Test buildings are bolted to this moving top of an earthquake shake table. Positions are from its centre, with y along the travel.

- Buildings: 8-32 UNC screws, 6 x 6 grid, 82.55 mm pitch.
- Four supports, centred at x ±152.4, y ±88.9, each with M6 threads on a 31.75 mm square.
- Drive bracket: M6 threads at x ±29, y -110. A 6 mm dowel between them stands up to 9.3 mm above the plate's underside.
- Accelerometer: four M3 screws on a 63.5 mm square, centred at y 190.5 and x 190.5 or -190.5. Its carrier, 58 mm square, hangs 4 mm below the plate.
- A fixed motor mount passes 3.7 mm below the plate, within x ±51 and y -72 to 193, the overrun of an emergency stop included.
- Loads: 150 N of payload and 1,120 N along y. In an emergency stop the bracket brings 2.3 kN along y and 294 N m; its screws are tightened to 8 kN each. Every kilogram costs 24.5 N of drive force.
- The top must be flat, with nothing standing out of it.

Weight and flatness decide this plate. In 6061 it weighs 5.4 kg; in steel it would be over 15 kg and ask about 255 N more from the drive. It is faced on both sides, so that stresses in the stock are released evenly.

The dowel reaches 9.3 mm, so 9.7 mm is enough to keep it under the surface. M6 heads sit in counterbores 6.2 mm deep, with 3.5 mm left beneath them, which the bracket's 8 kN screws load to about 73 MPa in shear. The M3 holes are countersunk.

The grid covers 412.75 mm, and the accelerometer's screws reach 222.25 mm from the centre. A 457.2 mm square leaves 6.35 mm beyond them. Both corners are drilled, so the sensor can go on either side.

Twenty-eight grid holes go right through. The six over the motor mount are blind, with 7.4 mm of thread and 1 mm of metal below, because a long screw there would hit the mount. The two holes at x ±206.4, y 206.4 lie over the accelerometer's places, and a screw that came out more than 4 mm below would press on its carrier. These two are blind as well, with the same 7.4 mm of thread and 8.7 mm of drill.

The model, in CadQuery:

```python
"""Stage plate."""

import cadquery as cq

PLATE_W = 457.2
STAGE_T = 9.7
PLATE_R = 3
EDGE = 0.5
GRID, GRID_N = 82.55, 6
GRID_D = 4.17
GRID_DRILL = 3.45
GRID_BLIND = (7.4, 8.7)  # thread and drill of the holes over the motor mount and the accelerometer's places, so that no screw can reach either
CLEAR = {3: 3.4, 4: 4.5, 5: 5.5, 6: 6.6}
COUNTERBORE = {5: (9.5, 5.2), 6: (10.5, 6.2)}
SINK_D = 6.9  # for ISO 10642 M3
DOWEL_D = 6
DOWEL_PLAY = 0.05
RAIL_X = 152.4
BLOCK_Y = 88.9
SPACER_HOLES = 31.75
BRACKET_Y = -110
BRACKET_HOLES = 58
ACCEL_AT, ACCEL_HOLES = 190.5, 63.5  # its distance from the plate's centre along x and along y; the side of its screws' square
SIDES = (-1, 1)


def corners(w, l, x=0, y=0):
    return [(x + i * w / 2, y + j * l / 2) for i in SIDES for j in SIDES]


GRID_LINES = [(k - (GRID_N - 1) / 2) * GRID for k in range(GRID_N)]
BLIND_GRID_HOLES = [(x, y) for x in GRID_LINES[2:4] for y in GRID_LINES[2:5]]  # over the motor mount
BLIND_GRID_HOLES += [(x, GRID_LINES[-1]) for x in (GRID_LINES[0], GRID_LINES[-1])]  # over the accelerometer's two places
GRID_HOLES = [(x, y) for x in GRID_LINES for y in GRID_LINES if (x, y) not in BLIND_GRID_HOLES]
BLOCKS = corners(2 * RAIL_X, 2 * BLOCK_Y)
STAGE_SCREWS = [p for x, y in BLOCKS for p in corners(SPACER_HOLES, SPACER_HOLES, x, y)] + [(s * BRACKET_HOLES / 2, BRACKET_Y) for s in SIDES]
ACCEL_SCREWS = [p for s in SIDES for p in corners(ACCEL_HOLES, ACCEL_HOLES, s * ACCEL_AT, ACCEL_AT)]  # either corner takes the accelerometer


stage = (
    cq.Workplane("XY")
    .box(PLATE_W, PLATE_W, STAGE_T, centered=(True, True, False))
    .edges("|Z")
    .fillet(PLATE_R)
    .faces("<Z or >Z")
    .edges()
    .chamfer(EDGE)
)

result = (
    stage.faces(">Z")
    .workplane(origin=(0, 0, STAGE_T))
    .pushPoints(GRID_HOLES)
    .hole(GRID_D)
    .pushPoints([(0, BRACKET_Y)])
    .hole(DOWEL_D + DOWEL_PLAY)
    .pushPoints(BLIND_GRID_HOLES)
    .hole(GRID_D, GRID_BLIND[0])
    .pushPoints(BLIND_GRID_HOLES)
    .hole(GRID_DRILL, GRID_BLIND[1])
    .pushPoints(ACCEL_SCREWS)
    .cskHole(CLEAR[3], SINK_D, 90)
    .pushPoints(STAGE_SCREWS)
    .cboreHole(CLEAR[6], *COUNTERBORE[6])
)
```
